Left half of a flying toy bird's shell. It holds the insides and takes crash landings; every gram counts. 200,000 a year. Datum: wing pivot; y back, z up, x left from the split; mm.

- Head: butts at y −11 (z 3.5 to −25.5, half width 14.8). Barbs 5 wide at crown, chin and cheek reach 0.65 into what carries them, y −14 to −11.7.
- Gear frame: lug 1 × 3, to x 13, centred y −1.8, z −14.2, tilted 20°.
- Wing arms: through the back, down to 19° below level plus 6° of flexing.
- Wing pin: carries the arms' two rockers on an axis that rises 20° to the front. With its posts, 3.2 wide, it reaches from 6.8 ahead of the pivot to 10.1 behind; the rear post stands through the back.
- Circuit board: 10 × 30 × 0.8, middle y 24.5, underside z −32.8, edges notched at y 13.5 and 36; underneath, a slide switch at x −1.5, y 18.5 (knob 1.5 square, travel 2), and on the split a button 3 × 1.4 at y 27 and the charging socket, 5.5 × 3.2, at y 32.5.
- Cell: 12 × 22 × 5, centred y 52, z −31.4; swells 0.5. Foam under it, 4 × 8 × 2, is squeezed to 1.4.
- Backbone: 1.4 square at y 66.1, z −28.9, falling 20° to the rear. Its two film hooks, 1.8 wide and 1.3 long, stand through the back at y 13 and 71.3.
- Tail mount: plug 5 × 3.4 on the backbone's end, in the open tail.
- Right half: 1.35 holes at (3, −28), (28, −18.5), (47, −24.8); bosses for 1.4 screws at (28, −25), (66.5, −33.5).

Low mass, hard landings and many small seats call for a thin moulding in PP, which dents and springs back. The wall is 0.7 mm. Ribs of the same thickness carry the board, cell and backbone. Slots for the lug, board and backbone are 0.1 mm wider than what they hold, and the cell has 0.5 mm to swell.

Nearly everything opens toward the split, so the half draws straight off its core. Three pegs of 1.2 mm enter the right half. The screws sit in 3.1 mm wells on a 1.2 mm floor.

In front, a spigot 4.5 mm long goes inside the head and has windows for the barbs. A lip at its edge keeps it from yielding inward.

The back is notched to 7.2 mm below the pivot, which leaves the lower arm about 7° beyond its stroke. That is little more than the 6° asked for. A flat pad under the belly takes the openings for the controls.

The part in FreeCAD (millimetres):

```python
"""Body left."""

import math

import FreeCAD as App
import Part
from FreeCAD import Vector

INCIDENCE = 20
WALL = 0.7  # the thinnest that fills in PP
DRAFT, RIB_DRAFT, PLAY, LEAD_IN = 1, 0.6, 0.1, 0.3
RIM_Y, CREST, HOLLOW_SPAN = -11, 6, 85  # the head's halves meet in a faint crest; degrees
HEAD_ROWS = [
    (-38, -12.6, -13.4, 0.5, -13, 2, 2, 50, 0),  # tip of the beak
    (-37.5, -11.7, -14.1, 1.5, -12.8, 2, 2, 50, 0),
    (-36, -10.5, -14.8, 2.9, -12.2, 2.1, 1.9, 48, 0),
    (-33, -8.5, -15.5, 4.8, -11, 2.3, 1.8, 44, 0.3),
    (-29, -5.2, -16.8, 7.5, -9, 2.4, 1.8, 46, 1),
    (-24, -1.1, -20.4, 10.5, -7.6, 2.3, 1.9, 52, 1.4),  # eye
    (-18, 2.1, -23.7, 13, -7, 2.2, 2.1, 64, 0.4),
    (-14, 3.1, -24.9, 14.2, -7, 2.1, 2.2, 68, 0),
    (RIM_Y, 3.5, -25.5, 14.8, -7, 2.1, 2.3, 68, 0),
]
BODY_ROWS = [
    HEAD_ROWS[-1][:7],  # flush with the head, whose rim stops on it
    (-5, 1, -29, 14.5, -10, 2.1, 2),  # shoulders
    (3, -3, -33.5, 13.8, -13, 2, 1.8),
    (13, -6.7, -36.3, 12.5, -16.5, 2, 1.9),  # breast
    (25, -11, -37, 11.2, -20.5, 2, 2),
    (40, -16.5, -37, 9.8, -25, 2, 2.1),
    (55, -22, -36.8, 8.6, -28.8, 2, 2.2),
    (68, -26.7, -36.5, 6.8, -31.4, 2.1, 2.3),
    (78, -30.3, -36.2, 3.6, -33.3, 2.2, 2.4),
]
NOTCH_FRONT, NOTCH_REAR, NOTCH_FLOOR, NOTCH_R = -8, 4, -7.2, 1.5  # opening for the rockers, along and under the wing axis
SPIGOT_L, SPIGOT_GAP, SPIGOT_LIP = 4.5, 0.05, 1.2  # under the head; a lip inside its edge keeps it from yielding to the barbs
CATCH_Y = -14
CATCH_Z = -7
CATCH_W = 5
CATCH_L = 2.4
PAD_W, PAD_Z, PAD_H, PAD_R = 9, -37.3, 6, 1.2  # flat under the belly
PAD_Y, PAD_L = 25, 25
VENTS, VENT_L, VENT_W = [(9, -32.1), (17.5, -34.3)], 5, 1.1
PEGS = [(3, -28), (28, -18.5), (47, -24.8)]  # they locate the halves
PEG_D, PEG_L, POST_D = 1.2, 2, 1.7
SCREWS = [(28, -25), (66.5, -33.5)]  # they close the halves behind the head, which rings them at the front
SCREW_HOLE, WELL_D, WELL_FLOOR = 1.6, 3.1, 1.2
RIB, RIB_LAP = 0.7, 1.2  # thickness of the ribs, and how far they reach round what they carry
SADDLE_Y, SADDLE_H = 72, 6.6  # rib that carries the backbone
CRANK_Y = -14
END_PLAY = 0.1  # of each rocker
PLATE_Z, PLATE_T = -2.65, 1  # front face of the gear frame's plate
EAR_X = 13
EAR_W = 3
EAR_DEPTH = 2.5
HUB_L, POST_L, NOSE_D = {1: 4.5, -1: 7}, {1: 1.4, -1: 3}, 3.2  # of the front and the rear rocker, and of the posts that they run between
POST_Z = {side: side * (length + END_PLAY) for side, length in HUB_L.items()}
HOOK_YS = (14.5, 76.5)
HOOK_W = 1.8
HOOK_POST = 1.3
BACKBONE_W = 1.4
BACKBONE_Z = -4.6
BOARD_Y = 24.5
BOARD_Z = -32.8
BOARD_L = 30
BOARD_W = 10
BOARD_T = 0.8
BOARD_RIBS, BOARD_NOTCH = (-11, 11.5), 1
SWITCH_AT, SWITCH_KNOB, SWITCH_TRAVEL = (-1.5, -6), (1.5, 1.5, 2), 2
BUTTON_AT = (0, 2.5)
BUTTON_WINDOW = (5, 3)
SOCKET_SIZE = (3, 3.2, 4.2)
SOCKET_PITCH = 1.25
CHARGE_AT = (0, 8)
CELL_POLES = 3
WINDOW_PLAY = 0.4
CELL_Y, CELL_Z, CELL_SIZE, CELL_R = 52, -31.4, (12, 22, 5), 1.2  # 501220 with 2 mm of protection board; far back, to balance the bird
CELL_PLAY, CUSHION, CUSHION_GAP, CUSHION_PITCH = 0.5, (4, 8, 2), 1.4, 2.5  # room to swell, and the foam that holds the cell up in its cradle


def row_at(rows, y):
    """The row at y, on curves that pass through the given rows without overshoot."""
    rates = [[(q - p) / (b[0] - a[0]) for p, q in zip(a, b)] for a, b in zip(rows, rows[1:])]
    slopes = [rates[0], *([2 * p * q / (p + q) if p * q > 0 else 0 for p, q in zip(a, b)] for a, b in zip(rates, rates[1:])), rates[-1]]
    k = max([0, *(i for i, row in enumerate(rows[:-1]) if row[0] <= y)])
    h = rows[k + 1][0] - rows[k][0]
    t = (y - rows[k][0]) / h
    return [(1 + 2 * t) * (1 - t) ** 2 * a + t * (1 - t) ** 2 * h * p + t * t * (3 - 2 * t) * b + t * t * (t - 1) * h * q
            for a, b, p, q in zip(rows[k], rows[k + 1], slopes[k], slopes[k + 1])]


def skin_point(rows, y, angle, inset=0):
    """A point of the skin, `angle` degrees round from the back toward the belly, moved in by `inset`."""
    if inset:
        here = skin_point(rows, y, angle)
        along = (skin_point(rows, y, angle + 1) - skin_point(rows, y, angle - 1)).normalize()
        outward = Vector(-along.z, 0, along.x)
        slope = (skin_point(rows, y + 0.1, angle) - skin_point(rows, y - 0.1, angle)).dot(outward) / 0.2
        return here - outward * (inset * math.hypot(1, slope))
    _, top, bottom, half, widest, above, below, *brow = row_at(rows, y)
    across, up = math.sin(math.radians(angle)), math.cos(math.radians(angle))
    power, high = (above, top - widest) if up > 0 else (below, widest - bottom)
    radius = (abs(across) ** power + abs(up) ** power) ** (-1 / power)
    if brow and 0 < (share := (angle - brow[0]) / HOLLOW_SPAN) < 1:
        radius -= brow[1] / half * share * (1 - share) ** 2 * 27 / 4  # deepest a third of the way down the cheek
    return Vector(half * radius * across, y, widest + high * radius * up)


def spline(points, start, end):
    """A cubic spline through the points, one unit of parameter apart, with the given derivatives at its ends."""
    last = len(points) - 1
    rates, shares = [start], [0]
    for i in range(1, last):
        pivot = 4 - shares[-1]
        rates.append(((points[i + 1] - points[i - 1]) * 3 - rates[-1]) * (1 / pivot))
        shares.append(1 / pivot)
    rates.append(end)
    for i in range(last - 1, 0, -1):
        rates[i] = rates[i] - rates[i + 1] * shares[i]
    poles = [points[0], points[0] + start * (1 / 3)]
    for i in range(1, last):
        poles.append(points[i] * 2 + rates[i] * (2 / 3) - points[i + 1] + rates[i + 1] * (1 / 3))
    poles += [points[-1] - end * (1 / 3), points[-1]]
    curve = Part.BSplineCurve()
    curve.buildFromPolesMultsKnots(poles, [4] + [1] * (last - 1) + [4], [float(k) for k in range(last + 1)], False, 3)
    return curve.toShape()


def flank(rows, y, inset, lean, step):
    """One side of the section at y, from back to belly; it leaves the middle plane at `lean` degrees."""
    points, lean = [skin_point(rows, y, angle, inset) for angle in range(0, 181, step)], math.tan(math.radians(lean))
    start = Vector(1, 0, -lean).normalize() * (points[1] - points[0]).Length
    end = Vector(-1, 0, -lean).normalize() * (points[-1] - points[-2]).Length
    return spline(points, start, end)


def head_flank(y, inset):
    return flank(HEAD_ROWS, y, inset, CREST, 10)


def stations(start, end, count):
    """Places for a loft's sections; they crowd toward both ends, which keeps the skin from rippling there."""
    return [start + (end - start) * math.sin(math.pi / 2 * k / count) ** 2 for k in range(count + 1)]


def half_loft(sides):
    wires = [Part.Wire([side, Part.makeLine(side.valueAt(side.LastParameter), side.valueAt(side.FirstParameter))]) for side in sides]
    return Part.makeLoft(wires, True, False, False, 8)


def body_form(inset=0):
    """The +x half of the body as a solid; with an inset, the room inside it, which runs past the tail."""
    return half_loft([flank(BODY_ROWS, y, inset, DRAFT, 15) for y in stations(RIM_Y + inset, BODY_ROWS[-1][0] + inset, 28)])


def spigot_form(inset=0, beyond=0):
    """The +x half of the spigot, which follows the inside of the head; with an inset, a room inside it, which ends `beyond` its edge."""
    start, end = RIM_Y - SPIGOT_L - beyond, RIM_Y + WALL / 2 + min(inset, WALL)
    return half_loft([head_flank(y, WALL + SPIGOT_GAP + inset) for y in stations(start, end, 6)])


def on_wing(shape):
    """The shape, drawn along the bird, turned to the incidence of the wing."""
    return shape.rotated(Vector(0, 0, 0), Vector(1, 0, 0), -INCIDENCE)


def block(y, z, length, height, reach):
    """A box from the parting plane out to `reach`, centred on y and z."""
    return Part.makeBox(reach, length, height, Vector(0, y - length / 2, z - height / 2))


def rectangle(x, y, z, length, height):
    a, b = length / 2, height / 2
    corners = [(-a, -b), (a, -b), (a, b), (-a, b), (-a, -b)]
    return Part.makePolygon([Vector(x, y + u, z + v) for u, v in corners])


def rib(x, y, z, length, height, reach):
    """A block from x outward that grows by the draft of the ribs."""
    growth = 2 * reach * math.tan(math.radians(RIB_DRAFT))
    return Part.makeLoft([rectangle(x, y, z, length, height), rectangle(x + reach, y, z, length + growth, height + growth)], True, True)


def pin(x, y, z, diameter, reach, draft):
    """A round pin from x outward; a positive draft narrows it."""
    radius = diameter / 2
    return Part.makeCone(radius, radius - reach * math.tan(math.radians(draft)), reach, Vector(x, y, z), Vector(1, 0, 0))


def rounded_rectangle(x, y, z, length, height, radius):
    a, b = length / 2 - radius, height / 2 - radius
    arcs = []
    for u, v, start in ((a, b, 0), (-a, b, 90), (-a, -b, 180), (a, -b, 270)):
        angles = [math.radians(start + turn) for turn in (0, 45, 90)]
        arcs.append([Vector(x, y + u + radius * math.cos(angle), z + v + radius * math.sin(angle)) for angle in angles])
    edges = []
    for arc, following in zip(arcs, arcs[1:] + arcs[:1]):
        edges += [Part.Arc(*arc).toShape(), Part.makeLine(arc[2], following[0])]
    return Part.Wire(edges)


def rounded_block(y, z, length, height, radius, reach, draft):
    """A block with rounded corners from the parting plane outward, narrowed by the draft."""
    inset = reach * math.tan(math.radians(draft))
    return Part.makeLoft([
        rounded_rectangle(0, y, z, length, height, radius),
        rounded_rectangle(reach, y, z, length - 2 * inset, height - 2 * inset, radius - inset),
    ], True, True)


def slot(length, width):
    """The face of a slot along x, centred on the origin."""
    a, r = (length - width) / 2, width / 2
    return Part.Face(Part.Wire([
        Part.makeLine(Vector(-a, -r, 0), Vector(a, -r, 0)),
        Part.Arc(Vector(a, -r, 0), Vector(a + r, 0, 0), Vector(a, r, 0)).toShape(),
        Part.makeLine(Vector(a, r, 0), Vector(-a, r, 0)),
        Part.Arc(Vector(-a, r, 0), Vector(-a - r, 0, 0), Vector(-a, -r, 0)).toShape(),
    ]))


def belly_pad(inset=0):
    return rounded_block(PAD_Y, PAD_Z + inset + PAD_H / 2, PAD_L - 2 * inset, PAD_H, PAD_R - inset, PAD_W / 2 - inset, DRAFT)


def body_fittings():
    """Posts, screw bosses, the pocket of the gear frame, and the ribs that carry board, cell and backbone."""
    deep = 15
    plate_y = PLATE_T / 2 - PLATE_Z
    solids = [pin(0, y, z, POST_D, deep, -RIB_DRAFT) for y, z in PEGS]
    solids += [pin(0, y, z, WELL_D + 2 * WALL, deep, -RIB_DRAFT) for y, z in SCREWS]
    solids.append(on_wing(rib(EAR_X - EAR_DEPTH, plate_y, CRANK_Y, PLATE_T + PLAY + 2 * RIB, EAR_W + PLAY + 2 * RIB, deep / 2)))
    for y in BOARD_RIBS:
        solids.append(rib(BOARD_W / 2 - BOARD_NOTCH - RIB_LAP + 0.2, BOARD_Y + y, BOARD_Z + BOARD_T / 2,
                          RIB, BOARD_T + PLAY + 2 * RIB_LAP, deep / 2))
    cell_x = CELL_SIZE[0] / 2 - 2 * CELL_R
    for end in (-1, 1):
        solids.append(rib(cell_x, CELL_Y + end * CELL_SIZE[1] / 4, CELL_Z, RIB, CELL_SIZE[2] + 2 * RIB_LAP, deep / 2))
        solids.append(rib(cell_x, CELL_Y + end * (CELL_SIZE[1] + RIB + CELL_PLAY + PLAY) / 2, CELL_Z, RIB, CELL_SIZE[2], deep / 2))
    for k in (-1, 0, 1):
        solids.append(rib(0, CELL_Y + k * CUSHION_PITCH, CELL_Z - CELL_SIZE[2] / 2 - CUSHION_GAP - CUSHION[2] / 2,
                          RIB, CUSHION[2], deep / 2))
    solids.append(on_wing(rib(0, SADDLE_Y, BACKBONE_Z - RIB_LAP / 2, RIB, SADDLE_H, deep / 2)))
    fittings = solids[0].fuse(solids[1:]).common(body_form(WALL / 2))

    hollows = [
        on_wing(block(SADDLE_Y, BACKBONE_Z, 3 * RIB, BACKBONE_W + PLAY, (BACKBONE_W + PLAY) / 2)),
        on_wing(block(plate_y, CRANK_Y, PLATE_T + PLAY, EAR_W + PLAY, EAR_X + PLAY)),
        block(BOARD_Y, BOARD_Z + BOARD_T / 2, BOARD_L, BOARD_T + PLAY, BOARD_W / 2 - BOARD_NOTCH + 3 * PLAY),
        block(CELL_Y, CELL_Z - CELL_PLAY / 2, CELL_SIZE[1] + CELL_PLAY, CELL_SIZE[2] + CELL_PLAY, (CELL_SIZE[0] + CELL_PLAY) / 2),
    ]
    hollows += [pin(0, y, z, SCREW_HOLE, WELL_FLOOR, RIB_DRAFT) for y, z in SCREWS]
    return fittings.cut(hollows)


def screw_wells():
    return Part.makeCompound([pin(WELL_FLOOR, y, z, WELL_D, BODY_ROWS[0][3], -RIB_DRAFT) for y, z in SCREWS])


def body_pegs():
    pegs = []
    for y, z in PEGS:
        peg = Part.makeCylinder(PEG_D / 2, PEG_L, Vector(0, y, z), Vector(-1, 0, 0))
        pegs.append(peg.makeChamfer(LEAD_IN, [e for e in peg.Edges if e.BoundBox.XMax < -PEG_L / 2]))
    return pegs


def body_openings():
    """All that pierces the wall but the screw wells, each drawn out toward the parting plane."""
    deep = 16
    notch_l = NOTCH_REAR - NOTCH_FRONT
    openings = [on_wing(rounded_block(NOTCH_FRONT + notch_l / 2, NOTCH_FLOOR + deep / 2, notch_l, deep, NOTCH_R, deep, RIB_DRAFT))]
    for y in HOOK_YS:
        openings.append(on_wing(block(y, BACKBONE_Z / 3, HOOK_POST + 4 * PLAY, -BACKBONE_Z, HOOK_W / 2 + 2 * PLAY)))
    openings.append(on_wing(Part.makeBox(NOSE_D / 2, POST_L[-1] - POST_Z[-1] + LEAD_IN, -BACKBONE_Z, Vector(0, 0, BACKBONE_Z))))
    for y, z in VENTS:
        vent = slot(VENT_L, VENT_W)
        vent.Placement = App.Placement(Vector(0, y, z), App.Rotation(Vector(1, 1, 1), 120))
        openings.append(vent.extrude(Vector(deep, 0, 0)))
    catch_y = CATCH_Y + SPIGOT_GAP + CATCH_L / 2
    openings.append(block(catch_y, CATCH_Z, CATCH_L, CATCH_W + 4 * PLAY, deep))
    for z in HEAD_ROWS[-1][1:3]:
        openings.append(block(catch_y, z, CATCH_L, 2 * SPIGOT_L, CATCH_W / 2 + 2 * PLAY))

    openings.append(block(BOARD_Y + SWITCH_AT[1], PAD_Z, SWITCH_KNOB[1] + SWITCH_TRAVEL + 2 * WINDOW_PLAY, 4 * WALL, WINDOW_PLAY))
    button = slot(*BUTTON_WINDOW).translated(Vector(BUTTON_AT[0], BOARD_Y + BUTTON_AT[1], PAD_Z - 2 * WALL))
    openings.append(button.extrude(Vector(0, 0, 4 * WALL)))
    width, length = (size + 2 * WINDOW_PLAY for size in socket_body(CELL_POLES)[:2])
    openings.append(block(BOARD_Y + CHARGE_AT[1], PAD_Z, length, 4 * WALL, width / 2))
    return openings[0].fuse(openings[1:])


def body_outside():
    return body_form().fuse([spigot_form(), belly_pad()])


def body_room():
    room = body_form(WALL).fuse([spigot_form(WALL, -RIB), spigot_form(WALL + SPIGOT_LIP, RIB), belly_pad(WALL)])
    return room.cut(body_fittings())


def socket_body(poles):
    return (SOCKET_SIZE[0] + (poles - 1) * SOCKET_PITCH, *SOCKET_SIZE[1:])


half = body_outside().cut(body_room())
half = half.cut(body_openings())
half = half.cut(screw_wells())
half = half.fuse(body_pegs())

result = half.removeSplitter()
Part.show(result)
```
